The forearm of a welding robot turns on its own axis and carries a tilting wrist. From the roll reducer's front face, x forward:
- Roll reducer: 92 mm across, 5 mm to be enclosed, eight M4 screws from behind on an 82 circle, with a 4 mm dowel midway between two of them. Peak torque 56 N·m.
- A 19 mm cable tube is pressed in on the axis.
- Tilt axis at x = 247. The wrist is 64 mm wide, and its rear corner sweeps 103 mm.
- Tilt reducer on one side: pilot 63, flange 79 across seated 45 mm from the middle, six M4 on 71, with a 4 mm dowel midway between two of them.
- Bearing carrier on the other: spigot 48, flange 52 mm from the middle, four M4 on 58.
- Motor, 38 mm square and 102 long, across the forearm at x = 82. Its plate, 68 × 76, sits 40 mm from the middle on the tilt reducer's side, on four M4 at 44 × 60. A belt runs outside.
- Oval covers close both sides, 61 mm in radius about x = 79 and 247. Each has five M4: 53 mm above and below the roll axis at x = 92 and 238, and level with it at x = 300.
- Wrist and load weigh 8 kg; 400 a year.

Two cheeks, a hollow for the motor and a round collar make one piece, so it is cast in A356 on sand cores. At 400 a year a pattern pays, and a metal die hardly would.

The cheeks are 17 mm thick and 70 mm apart, which leaves 3 mm each side of the wrist. The slot's floor lies 109 mm behind the tilt axis, 6 mm clear of the sweeping corner. Between motor and tilt axis each cheek is pocketed from outside to a 7 mm web with full-depth edges, so it is a channel and not a slab. The walls round the motor are 6 to 8 mm.

The 63 and 48 mm seats are bored in line, since they carry one axis. The 92 mm register is cut from the collar.

The eight M4 threads are 12 mm deep, three diameters, for aluminium. At 5 kN a screw they hold 8 × 5 × 41 × 0.15 = 246 N·m by friction, against 56.

The part in FreeCAD (millimetres):

```python
"""Fork. x runs forward along the roll axis (J4): the roll reducer's front face is at x = 328, the tilt axis (J5) at x = 575. The tilt reducer is on the -y side."""

import math
import FreeCAD as App
import Part
from FreeCAD import Vector

FOREARM = 575  # x of the tilt axis
FLAT = App.Placement()
SIDE = App.Placement(Vector(0, 0, 0), App.Rotation(Vector(1, 0, 0), 90))  # heights run toward -y
ALONG = App.Placement(Vector(0, 0, 0), App.Rotation(Vector(1, 1, 1), 120))  # heights run toward +x
PITCH = {3: 0.5, 4: 0.7, 5: 0.8, 6: 1, 8: 1.25, 10: 1.5, 12: 1.75, 16: 2, 24: 1.5, 27: 1.5, 30: 1.5, 32: 1.5}
TAP_DRILL = {3: 2.5, 4: 3.3, 5: 4.2, 6: 5, 8: 6.8, 10: 8.5, 16: 14, 32: 30.5}
DRILL_POINT = 140
STOCK = 3  # left on the faces of castings that are machined
DRAFT = 1.5
LEAD_IN = 0.8
TIGHT = 0.02
DOWEL = {4: (10, 5), 6: (16, 10)}  # ISO 2338: length, and how much of it is pressed in
MARK = 3  # width of the zero marks: with an axis at zero, a gauge blade drops into both notches of a pair


def polar(r, angle):
    return r * math.cos(math.radians(angle)), r * math.sin(math.radians(angle))


def ring(circle, count, start=0):
    return [polar(circle / 2, start + 360 * k / count) for k in range(count)]


def grid(us, vs):
    return [(u, v) for u in us for v in vs]


def side_at(x, z):
    return App.Placement(Vector(x, 0, z), SIDE.Rotation)


def dowel(spots, d, mouth, end, kind, on):
    """The seat of the pin that clocks this ring of screws, half way between its first two."""
    (u0, v0), (u1, v1) = spots[:2]
    size = 6 if d > 5 else 4
    spot = polar(math.hypot(u0, v0), math.degrees(math.atan2(v0 + v1, u0 + u1)))
    way = math.copysign(1, end - mouth)
    return [spot], size - TIGHT, mouth, mouth + way * DOWEL[size][1], "blind ream", on


def band(u0, u1, r, h=0):
    """The outline of a band laid round two circles of radius r, at the height h."""
    return Part.Wire([
        Part.LineSegment(Vector(u0, -r, h), Vector(u1, -r, h)).toShape(),
        Part.Arc(Vector(u1, -r, h), Vector(u1 + r, 0, h), Vector(u1, r, h)).toShape(),
        Part.LineSegment(Vector(u1, r, h), Vector(u0, r, h)).toShape(),
        Part.Arc(Vector(u0, r, h), Vector(u0 - r, 0, h), Vector(u0, -r, h)).toShape(),
    ])


def prism(u0, u1, r, start, end, on):
    """Extrudes a band from one height of a plane to another."""
    face = Part.Face(band(u0, u1, r, min(start, end)))
    return face.extrude(Vector(0, 0, abs(end - start))).transformed(on.toMatrix())


def pillow(u0, u1, r, half):
    """A cast body that is drawn both ways from its parting."""
    far = r - half * math.tan(math.radians(DRAFT))
    return [
        Part.makeLoft([band(u0, u1, r), band(u0, u1, far, way * half)], True, True).transformed(SIDE.toMatrix())
        for way in (1, -1)
    ]


def block(u, v, h, r=0, on=FLAT):
    box = Part.makeBox(u[1] - u[0], v[1] - v[0], abs(h[1] - h[0]), Vector(u[0], v[0], min(h)))
    if r:
        corners = [e for e in box.Edges if e.BoundBox.XLength < 0.01 and e.BoundBox.YLength < 0.01]
        box = box.makeFillet(r, corners)
    return box.transformed(on.toMatrix())


def rod(d, start, end, on):
    return Part.makeCylinder(d / 2, end - start, Vector(0, 0, start)).transformed(on.toMatrix())


def bore(d, mouth, end, on, lead=LEAD_IN):
    """A machined round seat, from the height mouth to the height end; lead is the chamfer at its mouth."""
    at, way = Vector(0, 0, mouth), Vector(0, 0, math.copysign(1, end - mouth))
    tool = Part.makeCylinder(d / 2, abs(end - mouth), at, way)
    if lead:
        tool = tool.fuse(Part.makeCone(d / 2 + lead, d / 2, lead, at, way))
    return tool.transformed(on.toMatrix())


def drill(spots, d, mouth, end, kind, on):
    """Like holes at spots of a plane, from the height mouth to the height end.
    kind: "tap" or "ream" right through, "blind" before any of them."""
    way = math.copysign(1, end - mouth)
    axis = Vector(0, 0, way)
    tool = Part.makeCylinder(d / 2, abs(end - mouth), Vector(0, 0, mouth), axis)
    if "blind" in kind:
        if "tap" in kind:
            pilot, beyond = TAP_DRILL[d], 2.5 * PITCH[d]
        else:
            pilot, beyond = round(d - 0.2, 1), 1
        point = pilot / 2 / math.tan(math.radians(DRILL_POINT / 2))
        tool = tool.fuse([
            Part.makeCylinder(pilot / 2, beyond, Vector(0, 0, end), axis),
            Part.makeCone(pilot / 2, 0, point, Vector(0, 0, end + way * beyond), axis),
        ])
    return [tool.transformed((on * App.Placement(Vector(u, v, 0), App.Rotation())).toMatrix()) for u, v in spots]


SEAM = (321, 323)
J4_OUTPUT = 92
J4_FLANGE = (308, 328)
J4_TUBE_SEAT = 19
J4_OUTPUT_TAPS = (ring(82, 8, 22.5), 4, J4_FLANGE[1], J4_FLANGE[1] + 12, "blind tap", ALONG)
J4_OUTPUT_DOWEL = dowel(*J4_OUTPUT_TAPS)
J4_MARK = (57, 63, MARK / 2, SEAM[1], SEAM[1] + 3, ALONG)
J5_AXIS = side_at(FOREARM, 0)
OVAL_X, OVAL_R, CHEEK, CHEEK_GAP, CROTCH = 407, 61, 52, 35, 109
COVER_SPOTS = [*grid((420, 566), (-53, 53)), (FOREARM + 53, 0)]
COVER_TAPS = [(COVER_SPOTS, 4, way * CHEEK, way * (CHEEK - 10), "blind tap", SIDE) for way in (1, -1)]
J5_MOTOR_X = 410
J5_MOTOR_FACE = 40
J5_PLATE_TAPS = (grid((J5_MOTOR_X - 22, J5_MOTOR_X + 22), (-30, 30)), 4, J5_MOTOR_FACE, J5_MOTOR_FACE - 11, "tap", SIDE)
J5_POCKET = (J5_MOTOR_X - 38, J5_MOTOR_X + 38), (-40, 40)
J5_CASE = 79
J5_PILOT = 63
J5_SEAT = 45
J5_CASE_TAPS = (ring(71, 6), 4, J5_SEAT, CHEEK_GAP, "tap", J5_AXIS)
J5_CASE_DOWEL = dowel(*J5_CASE_TAPS)
J5_ZERO_HOLE = ([(0, -39)], 4, -CHEEK, -CHEEK_GAP, "ream", J5_AXIS)  # with the wrist straight, a gauge pin goes through it into the wrist body
TRUNNION = 48
TRUNNION_TAPS = (ring(58, 4, 45), 4, -CHEEK, -CHEEK + 10, "blind tap", J5_AXIS)
FORK_BORES = [
    bore(J5_CASE + 1, CHEEK, J5_SEAT, J5_AXIS, lead=0),
    bore(J5_PILOT, J5_SEAT, CHEEK_GAP, J5_AXIS, lead=0.5),
    bore(TRUNNION, -CHEEK, -CHEEK_GAP, J5_AXIS),
    bore(J4_OUTPUT, SEAM[1], J4_FLANGE[1], ALONG),
]
FORK_TUBE_HOLE = ([(0, 0)], J4_TUBE_SEAT, J4_FLANGE[1], 349, "ream", ALONG)
FORK_COLLAR = (SEAM[1] - STOCK - 2, 60.5, 60.5), (333, 60.5, 60.5), (348, 56, 60.3), (366, 51, 60), (388, 48, 59.5), (412, 47, 59)  # x, half width, half height


def fork_body():
    sections = []
    for x, wide, high in FORK_COLLAR:
        ellipse = Part.Ellipse(Vector(0, 0, 0), max(wide, high), min(wide, high)).toShape()
        turn = App.Rotation(Vector(0, 0, 1), 90 if high > wide else 0)
        ellipse.Placement = App.Placement(Vector(x, 0, 0), ALONG.Rotation * turn)
        sections.append(Part.Wire([ellipse]))
    collar = Part.makeLoft(sections, True, False, False, 8)
    return collar.fuse(pillow(OVAL_X, FOREARM, OVAL_R + 1.4, CHEEK + STOCK))


def fork_room():
    hollow = prism(OVAL_X, FOREARM, OVAL_R - 7, -CHEEK_GAP - 2, J5_MOTOR_FACE - 10, SIDE)
    hollow = hollow.cut(block((FOREARM - CROTCH - 6, FOREARM + 80), (-80, 80), (-CHEEK, CHEEK), on=SIDE))
    room = [
        hollow,
        rod(44, 348, 380, ALONG),
        block((J5_MOTOR_X - 28, J5_MOTOR_X + 23), (-22, 22), (0, CHEEK + STOCK), 4, SIDE),
        block((J5_POCKET[0][0] + STOCK, J5_POCKET[0][1] - STOCK), (J5_POCKET[1][0] + STOCK, J5_POCKET[1][1] - STOCK), (J5_MOTOR_FACE + STOCK, CHEEK + STOCK), 10, SIDE),
        block((366, 450), (-38, 38), (-CHEEK - STOCK, 0), 24, SIDE),
    ]
    for way in (1, -1):
        room.append(block((464, 526), (-42, 42), (way * (CHEEK_GAP + 7), way * (CHEEK + STOCK)), 10, SIDE))
    room += [
        block((FOREARM - CROTCH, FOREARM + 80), (-CHEEK_GAP, CHEEK_GAP), (-80, 80), 5),
        rod(J5_PILOT - 2 * STOCK, 0, CHEEK + STOCK, J5_AXIS),
        rod(TRUNNION - 2 * STOCK, -CHEEK - STOCK, 0, J5_AXIS),
    ]
    return room


fork = fork_body().cut(fork_room())
fork = fork.cut(block((SEAM[1] - 30, SEAM[1]), (-80, 80), (-80, 80)))
for way in (1, -1):
    fork = fork.cut(prism(OVAL_X, FOREARM, OVAL_R + 2.5, way * CHEEK, way * (CHEEK + 12), SIDE))
fork = fork.cut(block(*J5_POCKET, (J5_MOTOR_FACE, CHEEK), 10, SIDE))
for seat in FORK_BORES:
    fork = fork.cut(seat)
for holes in (FORK_TUBE_HOLE, J4_OUTPUT_TAPS, J4_OUTPUT_DOWEL, *COVER_TAPS, J5_PLATE_TAPS, J5_CASE_TAPS, J5_CASE_DOWEL, TRUNNION_TAPS, J5_ZERO_HOLE):
    fork = fork.cut(drill(*holes))
fork = fork.cut(prism(*J4_MARK))

result = fork.removeSplitter()
Part.show(result)
```
